- One disc of a twin wheel that runs on the inside of a rubber track and carries a robot.
- Datum: the track's middle plane. The disc's inner face is 13 mm from it.
- Track: smooth lane from 12 to 27.5 mm off the middle, with rubber lugs on both sides of it.
- Bearings: two flanged ball bearings, 5 x 19 x 6, flange 22 x 1.5, back to back on an M5 axle. Their inner rings are clamped and must touch each other.
- A fixed 8 mm bar comes within 33.4 mm of the axle, centre to centre, at full spring travel.
- Load: 32 N steady per disc, 200 N in a shock if a stone lifts one disc alone. About 230 rpm.
- Mud, water, grit, -10 to 45 °C.
- We need 3,000 a year.

The disc needs to be light, rustproof and kind to rubber. Acetal does that and takes up little water, so the bearing seats keep their size. It is turned from 55 mm bar.

The diameter is 53 mm. At full travel the fixed bar then clears the rim by 33.4 - 26.5 - 4 = 2.9 mm. The width is 12 mm, exactly two bearings, so the disc runs from 13 to 25 mm off the track's middle and stays 2.5 mm off the outer lugs.

The bore is 18.92 mm, a press fit for the 19 mm rings. Each face has a recess 22.3 mm across and 1.55 mm deep for the flange. That is 0.05 deeper than the flange, so the bearings meet in the middle before the flanges bottom, and the clamped inner rings touch. The outside edges have 0.8 mm chamfers. Both faces are alike, so it can't be fitted the wrong way round.

The part in CadQuery (millimetres):

```python
"""Road wheel disc. The axle runs along z; z = 0 is the inner face, 13 mm from the track's middle plane."""

import cadquery as cq

EDGE = 0.3  # lead-in at both ends of the bearing bore
ROAD_WHEEL_D = 53
DISC_T = 12
DISC_EDGE = 0.8
WHEEL_SEAT_D, FLANGE_SEAT_D, FLANGE_SEAT_DEPTH = 18.92, 22.3, 1.55  # the outer rings are pressed in until they meet


def turned(section):
    """The turned piece with the section (radius, z), laid in XZ."""
    return cq.Workplane("XZ").polyline(section).close().revolve(360, (0, 0, 0), (0, 1, 0))


d = ROAD_WHEEL_D

seat, flange = WHEEL_SEAT_D / 2, FLANGE_SEAT_D / 2
half = [
    (seat, FLANGE_SEAT_DEPTH + EDGE),
    (seat + EDGE, FLANGE_SEAT_DEPTH),
    (flange, FLANGE_SEAT_DEPTH),
    (flange, 0),
    (d / 2 - DISC_EDGE, 0),
    (d / 2, DISC_EDGE),
]
disc = turned(half + [(r, DISC_T - z) for r, z in half[::-1]])

result = disc
```
